Three identical double gears in a row take a toy robot's motor down to its wheel axle. Please design that gear; with two drives per robot we use 360,000 a year.

Each turns freely on a fixed 2.0 mm steel shaft, between two posts 6.0 mm apart. Take the first post's face as datum. The gear's input is meshed near that end, between 0.2 and 2.9 mm. Its output drives a gear whose teeth lie between 3.1 and 5.5 mm.

The first shaft is 9.75 mm from the motor's, whose pinion has 12 teeth and a profile shift of +0.3. All other centres are 9.25 mm. The axle's gear has 27 teeth and a shift of −0.3. Everything is module 0.5 at 20°.

The first gear runs at 2,800 rpm. The last puts up to 49 mN m into the axle. Light grease, indoor use, both directions.

Both tooth counts follow from the centres. The input needs 2 × 9.75 / 0.5 − 12 = 27 teeth, and the output 2 × 9.25 / 0.5 − 27 = 10. Shifts of −0.3 and +0.3 match the neighbours. The positive one also reduces the undercut of the ten small teeth.

The heaviest mesh is at the axle: 49 / 6.75 = 7.3 N over 2.4 mm of face, or 3 N per millimetre. Moulded acetal carries that and runs well on steel.

The large gear is 2.4 mm wide and the small one 3.2 mm, 5.6 mm in all, which leaves 0.4 mm of end play between the posts. The next large gear passes 0.5 mm beside this one.

The bore is 2.1 mm, free on the shaft. It leaves about 1 mm of wall under the small teeth. Three pin gates on the web fill the large gear evenly, which keeps it round. On a flat face their stubs would stand in the way of the neighbouring large gear: end play can close the gap between two of these gears to 0.5 − 2 × 0.2 = 0.1 mm, and a stub may stand 0.2 mm high. So each gate is sunk in a dimple 1.5 mm across and 0.4 mm deep in the large gear's outer face, 4.5 mm from the gear's axis. The highest stub then ends 0.4 − 0.2 = 0.2 mm below that face.

The model, in CadQuery:

```python
"""Cluster gear. z = 0 is the large gear's outer face, 0 to 0.4 mm from the first post's face; z runs toward the second post."""

import math
import cadquery as cq

GEAR_BORE = 2.1
MODULE = 0.5
SMALL_TEETH = 10
LARGE_TEETH = 27
SHIFT = 0.3
BACKLASH = 0.08
GEAR_W = 2.4
PINION_W = 3.2
PIN_LEAD = 0.3
GATE_R = 4.5  # from the gear's axis to the pin gates
GATE_D = 1.5  # of the dimples that sink their stubs
GATE_DEPTH = 0.4


def polar(centre, r, angle):
    return centre[0] + r * math.cos(math.radians(angle)), centre[1] + r * math.sin(math.radians(angle))


def pin(start, end, d, draft):
    """A round bar along z, d across at start; it widens on its way."""
    length = abs(end - start)
    far = d / 2 + length * math.tan(math.radians(draft))
    way = cq.Vector(0, 0, math.copysign(1, end - start))
    return cq.Workplane(obj=cq.Solid.makeCone(d / 2, far, length, cq.Vector(0, 0, start), way))


def gear_profile(teeth, shift, turn=0.0):
    """Involute teeth of 20 degrees; one of them stands at the angle turn."""
    pressure, pitch = math.radians(20), MODULE * teeth / 2
    base, tip, root = pitch * math.cos(pressure), pitch + MODULE * (1 + shift), pitch - MODULE * (1.25 - shift)
    involute = lambda a: math.tan(a) - a
    thick = MODULE * (math.pi / 2 + 2 * shift * math.tan(pressure)) - BACKLASH / 2
    half = lambda r: math.degrees(thick / (2 * pitch) + involute(pressure) - involute(math.acos(min(base / r, 1))))
    middle_r = (base + tip) / 2
    profile = cq.Workplane("XY")
    for k in range(teeth):
        spot = lambda r, s, at=turn + k * 360 / teeth: polar((0, 0), r, at + s * half(r))
        profile = profile.lineTo(*spot(root, -1)) if k else profile.moveTo(*spot(root, -1))
        profile = (
            profile.lineTo(*spot(base, -1))
            .threePointArc(spot(middle_r, -1), spot(tip, -1))
            .lineTo(*spot(tip, 1))
            .threePointArc(spot(middle_r, 1), spot(base, 1))
            .lineTo(*spot(root, 1))
        )
    return profile.close()


def lead_in(level, d):
    """The chamfer of a bore's upper mouth."""
    return pin(level - PIN_LEAD, level + 0.1, d, 30)


large = gear_profile(LARGE_TEETH, -SHIFT).extrude(GEAR_W)
small = gear_profile(SMALL_TEETH, SHIFT, 180 / SMALL_TEETH).extrude(GEAR_W + PINION_W)
bore = cq.Workplane("XY").circle(GEAR_BORE / 2).extrude(GEAR_W + PINION_W)

# Dimples for the three pin gates, clear of the neighbouring large gear
dimple = pin(GATE_DEPTH, -0.1, GATE_D, 0.55)

result = large.union(small).cut(bore).cut(lead_in(GEAR_W + PINION_W, GEAR_BORE))
for angle in (0, 120, 240):
    result = result.cut(dimple.translate((*polar((0, 0), GATE_R, angle), 0)))
```
